Each end of a plasma table's cutting bed needs a wall that keeps sparks and small parts in. It stands on a flat frame top 1646 mm wide, which has seven M6 threads at 250 mm pitch, centred, 13 mm from its outer edge. The plate being cut lies 125 mm above that surface, and half of a full one, 3.5 kN, can rest on the wall while it is loaded. The side walls' inner faces are 1646 mm apart up to 67 mm high, then lean in by 23 mm up to 120 mm. One screw also clamps the work lead's terminal. Eighty a year are needed.

The wall is one strip of 2 mm DC01, laser cut and bent. Its top is at 125 mm, level with the plate, so a sheet slides over it without catching.

The foot turns outward, which leaves the screws in reach from outside the bed. It has seven 6.6 mm holes. The top edge is folded inward to 14 mm overall. This lip keeps a 1568 mm edge straight and gives the sheet a rounded bend to slide on. As a free-standing strip the wall would buckle at about 36 kN, ten times the load.

It is 4 mm shorter than the space between the side walls, and its upper corners are cut to follow their lean. It is painted, with bare metal left under the work terminal.

The model, in CadQuery:

```python
"""End wall."""

import cadquery as cq

CLEAR = {3: 3.4, 4: 4.5, 5: 5.5, 6: 6.6, 14: 15.5, 16: 18}


def row(count, pitch, middle=0):
    return [middle + (k - (count - 1) / 2) * pitch for k in range(count)]


PAN_X = 823
PAN_Z = 665
SLAT_TOP = 790
WALL_FOLD = 732
WALL_TOP = 785
WALL_LEAN = 23
THICK = 2
RADIUS = 2  # inner bend radius
END_SCREW_XS = row(7, 250)
END_SCREW_OUT = 13

half, low, high = PAN_X - 2, WALL_FOLD - PAN_Z - 2, WALL_TOP - PAN_Z - 1
top = SLAT_TOP - PAN_Z

# Bent sheet, with its section in x and z
wall = (
    cq.Workplane("XZ")
    .polyline([
        (25, 0), (-THICK, 0), (-THICK, top - THICK), (-14, top - THICK),
        (-14, top), (0, top), (0, THICK), (25, THICK),
    ])
    .close()
    .extrude(half, both=True)
)
near = cq.selectors.NearestToPointSelector
wall = wall.edges(near((-THICK, 0, 0)) + near((0, 0, top))).fillet(RADIUS + THICK)
wall = wall.edges(near((0, 0, THICK)) + near((-THICK, 0, top - THICK))).fillet(RADIUS)

# the corners follow the side walls
corner = (
    cq.Workplane("YZ")
    .polyline([
        (half, low),
        (half, high + 10),
        (half - WALL_LEAN - 14, high + 10),
        (half - WALL_LEAN - 14, high + 2),
        (half - WALL_LEAN - 6, high + 1),
        (half - WALL_LEAN + 1, high - 4),
    ])
    .close()
    .extrude(30, both=True)
)
wall = wall.cut(corner).cut(corner.mirror("XZ"))

screw_holes = (
    cq.Workplane("XY", origin=(0, 0, -0.5))
    .pushPoints([(END_SCREW_OUT, x) for x in END_SCREW_XS])
    .circle(CLEAR[6] / 2)
    .extrude(THICK + 0.5)
)

result = wall.cut(screw_holes)
```
